A drone drops its rope by drawing a pin out of the rope's loop. You are designing the bracket that holds servo, pin and loop together; 300 a year.

Zero is the aircraft's centre at the underside of the battery tray, x right, y forward, z up.
- Tray: 3 mm thick, and drilled wherever you need it.
- Servo: case 40 × 20 mm centred at x = −31, z = −21, output forward. Its ears bear forward on the plane y = −18.5, with holes at 48 × 10 mm.
- Pin: 4 mm, along x at y = −3.65, z = −32.5. Shut, its tip is at x = 13; open, it is 12 mm further left. Its other end is an 8 mm head, from x = −20.5 to −11 when shut, which a link from the servo's crank draws.
- Loop: 5 mm thick, hung on the pin at about x = 5.5. It must fall free.

The rope pulls with 49 N, down or to any side, and rubs. The pin must slide easily under that load. Stay above z = −70.

Pin and servo must keep their places under load, so one milled block carries both. It is 6061-T6, hard anodised because the rope chafes it.

The loop hangs in a gap from x = 2 to 9, open at the bottom. Seven millimetres frees a 5 mm loop, and the withdrawn tip stops at x = 1, clear of the gap. The pin is held on both sides of the loop, in a 5.5 mm bore for three polymer bushes, which keep friction low.

The outer prong is 4 × 8 mm, less the bush's bore. If the rope drags sideways round its lower edge, 49 N × 8 mm would bend the 4 × 2.5 mm that remains at the bore to 59 MPa, were its corners square.

A rope pulled aslant would chafe through on sharp edges. The lower edges at x = 2, 9 and 13 are rounded to 1.5 mm, and so is the one at x = −10, on which a rope dragged to the left rubs. The gap's edges on the front and back faces have a 1 mm radius, which runs on along the prongs' lower and outer edges. A rope dragged back and to the left meets the step behind the fork, at x = −3, so the step's lower edge and its upright rear edge have 1 mm too. Such a rope can also rub on the lower edge of the rear face, at y = −18.5, which is still drawn sharp. It needs the same 1 mm before the fork is made. At the bore, the rounds take the outer prong's section modulus from 6.7 to 5.3 mm³. The 59 MPa becomes 74, still well under the 240 MPa that 6061-T6 bears before it yields.

The servo sits in a window in a 4 mm web, screwed with four M2.5. A thicker bar along the top and the fork itself take three M3 screws from the tray. A 6 mm eye crosses the fork above the gap.

Where the bar's underside meets the fork's left side, no end mill could cut a sharp inside corner. It has the window's 2.2 mm radius, which still clears the servo. The step's inside corner has the same, so that the 1 mm round runs on through it.

CAD program (build123d, mm):

```python
"""Release fork. x and y are the brief's, but z = 0 is the ground, 227 below the tray's underside. The rope's loop hangs on the pin, in the gap."""

from build123d import *

TRAY_TOP = 230
TRAY_T = 3
TRAY_BOTTOM = TRAY_TOP - TRAY_T
SERVO_AT = (-41, -10, 206)                    # where the spline leaves the case
SERVO_L = 40
SERVO_W = 20
SERVO_OFFSET = 10
SERVO_EARS = 8.5
SERVO_HOLES = (48, 10)
SERVO_X = SERVO_AT[0] + SERVO_OFFSET
HORN_FACE = SERVO_AT[1] + 5.5
LINK_T = 1.5
LINK_PLAY = 0.1
PIN_Y, PIN_Z = HORN_FACE + LINK_PLAY + LINK_T / 2, 194.5      # in the link's plane and level with the crank, so that it is pulled along its axis
FORK_FROM, GAP_FROM, GAP_TO, FORK_TO, FORK_T, GAP_TOP = -10, 2, 9, 13, 8, 209
FORK_BOTTOM, FORK_WEB_BOTTOM, FORK_EYE_D, FORK_EYE_AT = 186.5, 191, 6, ((GAP_FROM + GAP_TO) / 2, 215)
PIN_BUSH_D = 5.5
FORK_REAR, FORK_WEB, FORK_TAIL, FORK_BAR, FORK_TAP = SERVO_AT[1] - SERVO_EARS, 4, -59, 7, 7.5
FORK_SCREWS = [(-48, FORK_REAR + FORK_T / 2), (-20, FORK_REAR + FORK_T / 2), (GAP_TO, PIN_Y)]


def four(x, y):
    return [(x, y), (-x, y), (-x, -y), (x, -y)]


def discs(plane, d, *spots):
    with BuildSketch(plane) as sketch:
        with Locations(*(spots or [(0, 0)])):
            Circle(d / 2)
    return sketch.sketch


def oblong(plane, x0, x1, y0, y1, r=0):
    with BuildSketch(plane) as sketch:
        with Locations(((x0 + x1) / 2, (y0 + y1) / 2)):
            if r:
                RectangleRounded(abs(x1 - x0), abs(y1 - y0), r)
            else:
                Rectangle(abs(x1 - x0), abs(y1 - y0))
    return sketch.sketch


def level(z):
    return Plane.XY.offset(z)


def across(y):
    """The plane at y that faces the tail: its sketch axes are x and z."""
    return Plane.XZ.offset(-y)


def along(x):
    """The plane at x that faces +x: its sketch axes are y and z."""
    return Plane.YZ.offset(x)


SERVO_SPOTS = [(SERVO_X + x, SERVO_AT[2] + z) for x, z in four(SERVO_HOLES[0] / 2, SERVO_HOLES[1] / 2)]
FORK_SPLIT, FORK_FRONT = -3, PIN_Y + FORK_T / 2

with BuildPart() as fork:
    extrude(oblong(across(FORK_REAR), FORK_TAIL, FORK_SPLIT, FORK_WEB_BOTTOM, TRAY_BOTTOM), -FORK_WEB)
    extrude(oblong(across(FORK_REAR), FORK_TAIL, FORK_SPLIT, TRAY_BOTTOM - FORK_BAR, TRAY_BOTTOM), -FORK_T)
    extrude(oblong(across(FORK_REAR), FORK_FROM, FORK_SPLIT, FORK_BOTTOM, TRAY_BOTTOM), FORK_REAR - FORK_FRONT)
    extrude(oblong(across(FORK_FRONT), FORK_SPLIT, FORK_TO, FORK_BOTTOM, TRAY_BOTTOM), FORK_T)
    with BuildSketch(across(FORK_FRONT)):
        with Locations(((GAP_FROM + GAP_TO) / 2, FORK_BOTTOM)):
            SlotOverall(2 * (GAP_TOP - FORK_BOTTOM), GAP_TO - GAP_FROM, rotation=90)
        with Locations(FORK_EYE_AT):
            Circle(FORK_EYE_D / 2)
    extrude(amount=FORK_T, mode=Mode.SUBTRACT)
    fillet(fork.edges().filter_by(Axis.Y).group_by(Axis.Z)[0].filter_by(lambda e: abs(e.center().X - FORK_SPLIT) > 0.01), 1.5)
    # inside corners: under the web and the bar, then in the step behind the fork
    fillet(fork.edges().filter_by(Axis.Y).filter_by(lambda e: abs(e.center().X - FORK_FROM) < 0.01 and FORK_WEB_BOTTOM - 0.01 < e.center().Z < TRAY_BOTTOM - FORK_BAR + 0.01), 2.2)
    fillet(fork.edges().filter_by(Axis.Z).filter_by_position(Axis.X, FORK_SPLIT - 0.01, FORK_SPLIT + 0.01).sort_by(Axis.Y)[-1], 2.2)
    # where the rope rubs: from the gap's edges this round runs on along all that join them smoothly; the step's rear edge is added
    uprights = fork.edges().filter_by(Axis.Z)
    step_edge = uprights.filter_by_position(Axis.X, FORK_SPLIT - 0.01, FORK_SPLIT + 0.01).sort_by(Axis.Y)[0]
    fillet([*uprights.filter_by_position(Axis.X, GAP_FROM - 0.01, GAP_FROM + 0.01), step_edge], 1)
    l, w = SERVO_L / 2 + 0.3, SERVO_W / 2 + 0.3
    extrude(oblong(across(FORK_REAR), SERVO_X - l, SERVO_X + l, SERVO_AT[2] - w, SERVO_AT[2] + w, 2.2), -FORK_WEB, mode=Mode.SUBTRACT)
    extrude(discs(across(FORK_REAR), 2.5, *SERVO_SPOTS), -FORK_TAP, mode=Mode.SUBTRACT)
    extrude(discs(level(TRAY_BOTTOM), 3, *FORK_SCREWS), -FORK_BAR, mode=Mode.SUBTRACT)
    extrude(discs(along(FORK_FROM), PIN_BUSH_D, (PIN_Y, PIN_Z)), FORK_TO - FORK_FROM, mode=Mode.SUBTRACT)

result = fork.part
```
